In a pool robot, this part leads the water from a propeller to the outlet. Datum: the propeller's axis, with x = 0 on the outlet side of a fixed guard grille.

- The propeller is 50 mm across; its blades lie between x = 3.7 and 14.3 and its hub ends at 16. Keep the tip gap near 1 mm.
- The outlet's collar begins at x = 55.5. Its passage is 20.5 mm high, 48 mm wide at the top and 42 mm at the bottom. At its end it has a recess 5 mm deep, 1.3 mm larger all round.
- Collar and guard sit on different parts, so the joint must take 1 mm of shift along x.
- The guard has studs, 6 mm wide and 1.2 mm high, at 33 mm to either side, each with a 2.9 mm screw through it.
- Water pushes the part toward the outlet with under 5 N.
- 40,000 a year, in chlorinated water.

The passage goes from round to a flat trapezium, a shape for moulding; ABS is enough for 5 N.

Round the propeller the bore is straight for 17 mm, so the whole hub lies in it. It narrows from 52.3 to 51.7 mm, which keeps the tip gap between 0.9 and 1.1 mm. From there the wall runs in straight lines to the collar's section at x = 54. The area drops from 2,100 to about 915 mm², which speeds the water up for the jet. Since every section narrows toward the outlet, one core pulls out through the mouth.

The last 5 mm are a thin, tapered end, 1.2 mm thick at its root, that slides into the collar's recess. The shoulder behind it stops 1.5 mm short of the collar, so shifts along the axis are free.

Two ears, 3.7 mm thick, take the screws. Shallow seats in them fit over the guard's studs and centre the bore on the propeller.

The model, in build123d:

```python
"""Duct. From its mouth at x = 0 round the propeller to the outlet's collar, in which its tapered end slides"""

import math
from build123d import *

WALL = 2.5
CLEAR = 3.3
BOSS_D = 6
OUTLET_X = 203
MOUTH = (48, 42, 20.5)  # width at the top and at the bottom, height
COLLAR_L = 32
LAP = 5
LAP_T = 1.2
LAP_LEAD = 3
DUCT_PLAY = 1.5
GUARD_X = 112.5
GUARD_T = 3
STUD_H = 1.2
DUCT_X, DUCT_BORE, DUCT_T, DUCT_STRAIGHT, DUCT_SCREW_Y = GUARD_X + GUARD_T, 52, 2.4, 17, 33
DUCT_L = OUTLET_X - COLLAR_L - DUCT_PLAY - DUCT_X


def peg(d, tip, root, draft=0.0):
    """A round boss, pin or hole: d across at its tip, growing toward its root by the draft."""
    way = Vector(root) - Vector(tip)
    grown = way.length * math.tan(math.radians(draft))
    plane = Plane(tip, z_dir=way)
    return Solid.make_cone(d / 2, d / 2 + grown, way.length, plane) if draft else Solid.make_cylinder(d / 2, way.length, plane)


def outline(points, r=0.0):
    """A flat face with these corners, rounded to r."""
    with BuildSketch() as sketch:
        Polygon(*(points if sum(a[0] * b[1] - a[1] * b[0] for a, b in zip(points, [*points[1:], points[0]])) > 0 else points[::-1]), align=None)
        if r:
            fillet(sketch.vertices(), r)
    return sketch.sketch.face()


def along_x(face, x0, x1):
    """A face drawn in (y, z), extruded from x0 to x1."""
    return Solid.extrude(Plane.YZ.offset(x0) * face, (x1 - x0, 0, 0))


def mouth(grown, r, drop=0.0):
    """The section of an outlet in (y, z), grown all round, with its top edge dropped."""
    top, bottom, high = MOUTH
    lean = (top - bottom) / 2 / high
    return outline([(side * ((top + bottom) / 4 + grown + up * lean * (high / 2 + grown)), up * (high / 2 + grown) - drop * (up > 0)) for side, up in ((1, -1), (1, 1), (-1, 1), (-1, -1))], r)


def funnel(section, x0, x1, draft=0.6):
    """A face drawn in (y, z) at x0, which narrows toward x1 by the draft."""
    return Solid.extrude_taper(Plane.YZ.offset(x0) * section, (x1 - x0, 0, 0), draft)


def duct_taper(grown):
    """From the round bore at the propeller to the section of the outlet."""
    end = mouth(grown, 3 + grown).outer_wire()
    spread = [45 + 90 * k + way * 25 for k in (-2, -1, 0, 1) for way in (-1, 1)]
    ring = Wire([Edge.make_circle(DUCT_BORE / 2 - 0.15 + grown, start_angle=a, end_angle=b) for a, b in zip(spread, spread[1:] + [spread[0] + 360])])
    return Solid.make_loft([Plane.YZ.offset(DUCT_STRAIGHT) * ring, Plane.YZ.offset(DUCT_L) * end], ruled=True)


def duct_ears(thick):
    """The flange of a guard or duct, from x = 0."""
    with BuildSketch() as sketch:
        SlotCenterToCenter(2 * DUCT_SCREW_Y, 10)
    return along_x(sketch.sketch.face(), 0, thick)


def ear_holes():
    """In each ear: a seat for the stud behind it, and a hole for the screw."""
    return [peg(BOSS_D + 0.25, (0, y, 0), (STUD_H, y, 0)).fuse(peg(CLEAR, (0, y, 0), (GUARD_T + STUD_H, y, 0))) for y in (-DUCT_SCREW_Y, DUCT_SCREW_Y)]


with BuildPart() as duct:
    add([peg(DUCT_BORE - 0.3 + 2 * DUCT_T, (DUCT_STRAIGHT, 0, 0), (0, 0, 0), 1), duct_taper(DUCT_T), funnel(mouth(LAP_T, 3 + LAP_T), DUCT_L, DUCT_L + LAP, LAP_LEAD)])
    add(duct_ears(STUD_H + WALL))
    add(ear_holes(), mode=Mode.SUBTRACT)
    add([peg(DUCT_BORE - 0.3, (DUCT_STRAIGHT, 0, 0), (0, 0, 0), 1), duct_taper(0), funnel(mouth(0, 3), DUCT_L, DUCT_L + LAP + 1)], mode=Mode.SUBTRACT)

result = duct.part
```
